Under the crest of a thin rolled hood, two ribs must back up a camera post so that a knock doesn't dent the sheet. The hood is 2 mm stainless with an inside radius of 132.5 mm. The post is a 25 mm square tube, 210 mm tall, that stands on the crest with two walls across the hood, and a rib belongs under each of these. Someone may push the post's top with 100 N along the hood. The camera's axis is 22 mm beyond the outside of one of those walls. Its lens lies 3 mm above the sheet's inside, and its view spreads 30° toward the rib. The hood is wet inside. Forty ribs a year.

I use a segment of a disc, laser cut from 3 mm stainless 304 and welded edge-on into the crest. Its radius is 132.4 mm, 0.1 mm under the hood's, so it slips in and lies close all along the arc.

The push makes 100 N × 210 mm = 21 N m. The ribs' middles are 22 mm apart, so each post wall presses or lifts with about 950 N. On 2 mm sheet alone that would act along one short line. The rib is 33 mm deep and 175 mm across its chord. Taken as a plain beam over that chord it sees 950 × 175 / 4 = 42 N m on a modulus of 540 mm³, or 77 MPa.

The camera limits the depth. At the rib's lower edge, 36 mm below the lens, the view has spread 36 × tan 30° = 21 mm, and the rib stands 22 mm away.

The part in OpenSCAD (millimetres):

```openscad
// Hood rib. Its origin is the centre of the hood's arc; y points up to the crest, and z along the hood.

$fn = 720;

FAR = 400; // a cut that runs out of the piece

BED_W = 269;
SHEET = 2;

module rib() {
    linear_extrude(3)
        difference() {
            circle(d = BED_W - 2 * SHEET - 0.2);
            translate([-FAR, -FAR])
                square([2 * FAR, FAR + BED_W / 2 - 35]);
        }
}

rib();
```
